In a small outrunner motor for drones, this rotating shell links the magnet ring to the shaft and gives the propeller its seat, at up to 40,000 rpm. All heights are from the motor's mounting face: the shaft has a 5.23 mm seat above a 6.2 mm collar that ends at 15.0 mm; the steel magnet ring is 17.66 mm outside and stands from 4.2 to 13.2 mm, with magnets between 14.4 and 15.8 mm diameter; the fixed windings reach up to 14.4 mm; the propeller's hub rests at 17.3 mm; and the fixed feet below end at 3.0 mm. The windings need cooling air, and 8,000 shells are made a year.

Hub bore and ring seat must run true to each other, so both are turned in one chucking from 6061-T6 bar; the roof and its openings follow. Aluminium keeps the spinning mass low, since the steel ring already carries the magnetic flux.

The skirt is 18.8 mm outside and bored 17.6 mm, a wall of 0.6 mm. Pressing in the ring stretches it by at most 0.06 / 17.6, or 235 MPa at 69 GPa, below the 276 MPa yield. Above the ring the bore narrows to 15 mm, and this shoulder stops both ring and magnets.

The ceiling lies at 15.0 mm, level with the shaft's collar and 0.6 mm above the windings. The hub is 2.3 mm thick and bored 5.2 mm for a 0.03 mm press. Five large windows and five ovals open the roof for air, evenly spaced to keep the balance. The propeller's seat stands 0.4 mm above the roof, so the hub rests there alone.

CAD program (CadQuery, mm):

```python
"""Motor bell."""

import cadquery as cq

STATOR_H = 8
STATOR_Z = 5.2
STATOR_TOP = STATOR_Z + STATOR_H
BELL_D, BELL_Z, BELL_TOP, SEAT_D, SEAT_Z = 18.8, 4.1, 16.9, 8, 17.3
BELL_BORE, BELL_NECK, BELL_CEILING, HUB_SEAT_D = 17.6, 15, 15, 5.2  # ring and magnets stop on the shoulder under the neck
RING_TOP = STATOR_TOP
LEAD_IN = 0.3
WINDOW_COUNT, WINDOW_Z = 5, 14.2
BIG_WINDOW = [(4.5, 0.9, 0.8), (6.9, 1.85, 1), (8.3, 0.9, 0.8)]  # half of it, along a radius
OVAL_AT, OVAL_L, OVAL_W = 7.3, 3.6, 1.9
FLUTE_W, FLUTE_FROM, FLUTE_DEEP = 1.6, 4.5, 0.6


def turned(profile):
    """A solid revolved about Z from corners (diameter, z)."""
    return cq.Workplane("XZ").polyline([(d / 2, z) for d, z in profile]).close().revolve(360, (0, 0), (0, 1))


def big_window():
    points = [(x, y) for x, y, r in BIG_WINDOW] + [(x, -y) for x, y, r in reversed(BIG_WINDOW)]
    window = cq.Workplane("XY", origin=(0, 0, WINDOW_Z)).polyline(points).close().extrude(SEAT_Z - WINDOW_Z)
    for x, y, r in BIG_WINDOW:
        corners = cq.selectors.BoxSelector((x - 0.1, -y - 0.1, WINDOW_Z), (x + 0.1, y + 0.1, SEAT_Z))
        window = window.edges("|Z").edges(corners).fillet(r)
    return window


def bell_roof():
    """From the rim to the propeller's seat."""
    return [(BELL_D, BELL_TOP - 0.2), (BELL_D - 0.4, BELL_TOP), (SEAT_D + 0.8, BELL_TOP), (SEAT_D, SEAT_Z)]


bell = turned([(HUB_SEAT_D, BELL_CEILING + LEAD_IN), (HUB_SEAT_D + LEAD_IN, BELL_CEILING), (BELL_NECK, BELL_CEILING), (BELL_NECK, RING_TOP), (BELL_BORE, RING_TOP),
               (BELL_BORE, BELL_Z + LEAD_IN), (BELL_BORE + LEAD_IN, BELL_Z), (BELL_D, BELL_Z), *bell_roof(), (HUB_SEAT_D, SEAT_Z)])

window = big_window()
for k in range(WINDOW_COUNT):
    bell = bell.cut(window.rotate((0, 0, 0), (0, 0, 1), k * 360 / WINDOW_COUNT))

ovals = (
    cq.Workplane("XY", origin=(0, 0, WINDOW_Z))
    .polarArray(OVAL_AT, 180 / WINDOW_COUNT, 360, WINDOW_COUNT)
    .slot2D(OVAL_L, OVAL_W, 90)
    .extrude(SEAT_Z - WINDOW_Z)
)
flutes = (
    cq.Workplane("XY", origin=(0, 0, BELL_TOP - FLUTE_DEEP))
    .polarArray((FLUTE_FROM + FLUTE_W / 2 + OVAL_AT) / 2, 180 / WINDOW_COUNT, 360, WINDOW_COUNT)
    .slot2D(OVAL_AT - FLUTE_FROM + FLUTE_W / 2, FLUTE_W)
    .extrude(SEAT_Z - BELL_TOP + FLUTE_DEEP)
)

result = bell.cut(ovals).cut(flutes)
```
